The hollow piston rod of an air cylinder is open at its lower end, and compressed air gets inside it. Close it. The rod is a stainless tube, 15 mm outside and 12 mm inside. Its last 13 mm sit in a slit clamp hub, which is drawn together by an M4 screw that crosses the rod 7.5 mm from its end. The clamp must not crush the tube, and the screw has to pass. Pressure is 5 bar, 6 at most. Inside, a sliding shaft comes no nearer than 70 mm to the rod's end. The closure is never taken out again. Quantity: 25 a year.

One solid plug does both jobs: it closes the tube and backs its wall under the clamp. I turn it from 6061, 11.8 mm in diameter, so 0.1 mm all round is left for the bonding compound. It stays bare, since the compound is to grip the metal itself.

A 4.5 mm cross hole, 7.5 mm from the lower face, lets the M4 screw through. That hole would leak, so the seal must lie above it. At a length of 24 mm, some 14 mm of bonded surface remains there. Air at 6 bar pushes with 68 N, which puts only about 0.13 MPa on that bond.

The upper edge is chamfered to enter the tube. The lower one is left square and finishes flush with the rod's end.

The model, in build123d:

```python
"""Rod plug. Seals the hollow rod, and backs it under the clamp hub."""

from collections import namedtuple
from build123d import *

Bore = namedtuple("Bore", "kind at along d depth through", defaults=(False,))  # kind: drill, sunk, flat, ream or tap
SOUTH = (0, -1, 0)
G18, G14 = 9.73, 13.16  # ISO 228 G1/8 and G1/4
PITCH = {3: 0.5, 4: 0.7, 5: 0.8, 6: 1, 8: 1.25, G18: 0.907, 10: 1.5, 12: 1.75, G14: 1.337}  # ISO 261 coarse
TAP_DRILL = {3: 2.5, 4: 3.3, 5: 4.2, 6: 5, 8: 6.8, G18: 8.8, 10: 8.5, 12: 10.2}
CLEAR = {3: 3.4, 4: 4.5, 5: 5.5, 6: 6.6, 8: 9, 10: 11, 12: 13.5}  # ISO 273 medium
TAP_RUNOUT, REAM_RUNOUT = 3, 1  # pitches past the tap; mm past the reamer
LEAD_IN, MOUTH = 0.5, 0.3  # chamfers on seats and spigots, and on reamed holes


def ream_drill(d):
    return round(d - (0.2 if d <= 13 else 0.5), 1)


YOKE_FLOOR = 15
YOKE_PIN = 4
YOKE_PIN_Z = 22.5
ROD_PLUG_D = 11.8
ROD_PLUG_LENGTH = 24
ROD_PLUG_HOLES = [Bore("drill", (0, ROD_PLUG_D / 2, YOKE_PIN_Z - YOKE_FLOOR), SOUTH, CLEAR[YOKE_PIN], ROD_PLUG_D, True)]


def turned(profile):
    """Revolves (radius, z) points about Z."""
    with BuildSketch(Plane.XZ) as section:
        Polygon(*profile, align=None)
    revolve(section.sketch, Axis.Z)


def peg(d, at, along, length, mode=Mode.ADD):
    with Locations(Plane(at, z_dir=along)):
        Cylinder(d / 2, length, align=(Align.CENTER, Align.CENTER, Align.MIN), mode=mode)


def mouth(d, at, along, size):
    with Locations(Plane(at, z_dir=along)):
        Cone(d / 2 + size, d / 2, size, align=(Align.CENTER, Align.CENTER, Align.MIN), mode=Mode.SUBTRACT)


def drilled(holes):
    for h in holes:
        peg(h.d, h.at, h.along, h.depth, Mode.SUBTRACT)
        if h.kind == "tap" and not h.through:
            peg(TAP_DRILL[h.d], h.at, h.along, h.depth + TAP_RUNOUT * PITCH[h.d], Mode.SUBTRACT)
        if h.kind == "ream" and not h.through:
            peg(ream_drill(h.d) if h.d > 6 else h.d, h.at, h.along, h.depth + REAM_RUNOUT, Mode.SUBTRACT)
        if h.kind in ("ream", "sunk"):
            mouth(h.d, h.at, h.along, MOUTH if h.kind == "ream" else LEAD_IN)


def pin_profile(d, z0, z1, lead=LEAD_IN):
    return [(0, z0), (d / 2 - lead, z0), (d / 2, z0 + lead), (d / 2, z1 - lead), (d / 2 - lead, z1), (0, z1)]


ROD_PLUG_PROFILE = [(0, 0), (ROD_PLUG_D / 2, 0), *pin_profile(ROD_PLUG_D, 0, ROD_PLUG_LENGTH)[3:]]

with BuildPart() as part:
    turned(ROD_PLUG_PROFILE)
    drilled(ROD_PLUG_HOLES)

result = part.part
```
